Background: inside a robot's elbow, a motor pinion drives a long 35 mm shaft that bends the wrist. The wheel on that shaft is wanted, 1,000 a year.

Requirements, with lengths from the rear end of the pinion's teeth:
- The pinion has 31 teeth of module 2 and 20° pressure angle, is 20 mm wide, and runs 96 mm from the shaft.
- A ring on the shaft stops the wheel at 1 mm. A sealed ball bearing with 35 mm bore, 6007-2RS, follows at 41 mm, and the wheel must hold its inner ring there.
- Just behind that bearing lies a retaining ring, 54 mm inside, which doesn't turn with the wheel.
- The shaft's key is 10 mm wide and 28 mm long, with its middle at 21 mm. It stands 2.5 mm out of the shaft.
- Peak torque 49 N m at 1,260 rpm, greased.

Two jobs meet here: a wheel, and a spacer between the shaft's ring and the bearing. One piece, 40 mm long, does both.

The centre distance gives 96 - 31 = 65 teeth, 134 mm over the tips. They are 18 mm wide and start at the rear face, so the pinion overlaps them by 1 mm at each end.

The rest is a 46 mm hub. It passes through the 54 mm retaining ring with 4 mm all round and bears on the bearing's inner ring. The price is a thin wall: 2.1 mm is left at the keyway's corners. A thicker hub would eat into the gap to the ring.

The hub's end has a 1.5 mm chamfer, for a 43 mm face, because the bearing's inner ring is only about 44 mm outside. With a 0.5 mm chamfer the face would be 45 mm across, reach 0.5 mm over the seal and could rub it. The larger chamfer leaves 0.6 mm at the keyway's corners in the face itself, 6 mm past the key's end, where the key doesn't press.

The peak tooth force is 49 / 0.065 = 750 N. 16MnCr5 is hobbed, broached, case-hardened and ground, for the wear of steady running.

The part in CadQuery (millimetres):

```python
"""J5 centre gear, the wheel on the shaft that bends the wrist. z = 0 is its rear face, 1 mm in front of the rear end of the pinion's teeth; z runs toward the bearing."""

import math
import cadquery as cq


def sin(degrees):
    return math.sin(math.radians(degrees))


def cos(degrees):
    return math.cos(math.radians(degrees))


LEAD_IN = 0.8
KEY = (10, 6, 3.5)  # DIN 6885: width, height, depth in the shaft
BACKLASH = 0.12
MODULE, TEETH, WIDTH = 2, 65, 18
BORE, HUB, LENGTH = 35, 46, 40
EDGE = 1.5  # the chamfer keeps the hub's face off the bearing's seal


def flank(module, teeth, backlash=BACKLASH):
    """An involute flank from root to tip: radius, and the angle from the tooth's middle in degrees."""
    pitch = module * teeth / 2
    base, root, tip = pitch * cos(20), pitch - 1.25 * module, pitch + module

    def involute(r):
        angle = math.acos(min(base / r, 1))
        return math.tan(angle) - angle

    half = (math.pi * module / 2 - backlash) / (2 * pitch) + involute(pitch)
    return [(r, math.degrees(half - involute(r))) for r in (root + (tip - root) * k / 4 for k in range(5))]


def polar(r, angle):
    return (r * cos(angle), r * sin(angle))


side, step = flank(MODULE, TEETH), 360 / TEETH
root, foot = side[0]
tip = side[-1][0]

outline = cq.Workplane("XY").moveTo(*polar(root, -foot))
for k in range(TEETH):
    middle = k * step
    rising = [polar(r, middle - a) for r, a in side]
    falling = [polar(r, middle + a) for r, a in reversed(side)]
    outline = (
        outline.spline(rising[1:], includeCurrent=True)
        .threePointArc(polar(tip, middle), falling[0])
        .spline(falling[1:], includeCurrent=True)
        .lineTo(*polar(root, middle + step - foot))
    )

# the toothed rim with the hub on it
wheel = (
    outline.close()
    .extrude(WIDTH)
    .faces(">Z")
    .workplane(origin=(0, 0, WIDTH))
    .circle(HUB / 2)
    .extrude(LENGTH - WIDTH)
    .faces(">Z")
    .edges()
    .chamfer(EDGE)
    .faces(">Z")
    .workplane(origin=(0, 0, LENGTH))
    .hole(BORE)
)

# lead-in at both ends of the bore
wheel = wheel.edges("%CIRCLE").edges(cq.selectors.RadiusNthSelector(0)).chamfer(LEAD_IN)

# the hub's keyway, toward +x
keyway_top = BORE / 2 - KEY[2] + KEY[1] + 0.3
keyway = cq.Workplane("XY").box(keyway_top, KEY[0], LENGTH, centered=(False, True, False))

result = wheel.cut(keyway)
```
